A robot arm's turret stands on a vertical spindle, and the spindle's flange has to rest on the inner ring of a ball bearing. The fillet under the flange is in the way. Please design the piece between them.

From the spindle's axis: the shank is 24.99 mm in diameter and runs into the flat underside of a 57 mm flange with a fillet of R2.5. The bearing's inner ring has a 25 mm bore, is 33.7 mm across and has a flat top. It stands 8.8 mm clear of the bearing's housing.

Turret, arm and payload weigh 11.4 kg; allow 250 N downward in a landing. The shank takes the tilting moment. All three parts turn together. The place is open to dust and damp. Every millimetre of height lifts the arm, so stay under 5 mm. Two a year.

The fillet must touch nothing, yet the flange needs a flat seat. A ring 3 mm thick does both. Its bore is 25.1 mm and opens toward the flange in a 2.5 mm chamfer at 45°. A straight chamfer clears a concave fillet of the same size by about 0.8 mm in the middle, and is simpler to turn than a matching radius. Below it, 0.5 mm of plain bore keeps the ring centred.

The outside is 34.7 mm, enough to cover the bearing's inner ring. Between chamfer and rim an annulus about 2 mm wide meets the flange: 250 N on 212 mm² is 1.2 MPa.

I turn it from stainless 303 bar and part it off; it machines freely and does not rust in the open joint. The outer corners are broken by only 0.2 mm, to keep the seat wide.

The part in build123d (millimetres):

```python
"""Spindle washer. It bridges the spindle's fillet, and stands on the flange bearing's inner ring."""

from build123d import *

PITCH = {3: 0.5, 4: 0.7, 5: 0.8, 6: 1, 8: 1.25, 10: 1.5}
LEAD_IN = 0.5
UCF_RING = 33.7
SPINDLE_D = 25
SPINDLE_FILLET = 2.5
SPINDLE_WASHER = 3


def drill(holes):
    """Cuts holes in the part at hand. A blind thread is drilled three pitches deeper."""
    tools = []
    for h in holes:
        mouth = Plane(Vector(h.at), z_dir=Vector(h.way))
        tools.append(Solid.make_cylinder(h.d / 2, h.depth, mouth))
        if h.kind == "tap" and not h.through:
            tools.append(Solid.make_cylinder((h.d - PITCH[h.d]) / 2, h.depth + 3 * PITCH[h.d], mouth))
        if h.sink:
            tools.append(Solid.make_cone(h.sink / 2, h.d / 2, (h.sink - h.d) / 2, mouth))
        if h.kind == "ream" and h.through:
            tools.append(Solid.make_cone(h.d / 2, h.sink / 2, (h.sink - h.d) / 2, mouth.offset(h.depth - (h.sink - h.d) / 2)))
        elif h.kind == "ream":
            tools.append(Solid.make_cone(h.d / 2, 0, 0.3 * h.d, mouth.offset(h.depth)))  # the drill's point
    add(tools, mode=Mode.SUBTRACT)


def broken(profile, edge=LEAD_IN):
    """A turned profile (radius, z; anticlockwise) with its square outer corners chamfered."""
    out = []
    for a, b, c in zip(profile[-1:] + profile[:-1], profile, profile[1:] + profile[:1]):
        a, b, c = Vector(a), Vector(b), Vector(c)
        u, v = b - a, c - b
        size = min(edge, u.length / 3, v.length / 3)
        if b.X > 0 and u.cross(v).Z > 0 and abs(u.dot(v)) < 1e-6 and size >= 0.2:
            size = int(size * 10 + 1e-6) / 10
            out += [b - u.normalized() * size, b + v.normalized() * size]
        else:
            out.append(b)
    return [(round(p.X, 4), round(p.Y, 4)) for p in out]


def half_section(profile):
    with BuildSketch(Plane.XZ) as section:
        Polygon(*profile, align=None)
    return section.sketch


WASHER_BORE = SPINDLE_D / 2 + 0.05
FILLET_WASHER = broken([(WASHER_BORE, 0), (UCF_RING / 2 + 0.5, 0), (UCF_RING / 2 + 0.5, SPINDLE_WASHER), (WASHER_BORE + SPINDLE_FILLET, SPINDLE_WASHER),
                        (WASHER_BORE, SPINDLE_WASHER - SPINDLE_FILLET)], 0.2)
profile = FILLET_WASHER
holes = ()

with BuildPart() as part:
    revolve(half_section(profile), Axis.Z)
    if holes:
        drill(holes)

result = part.part
```
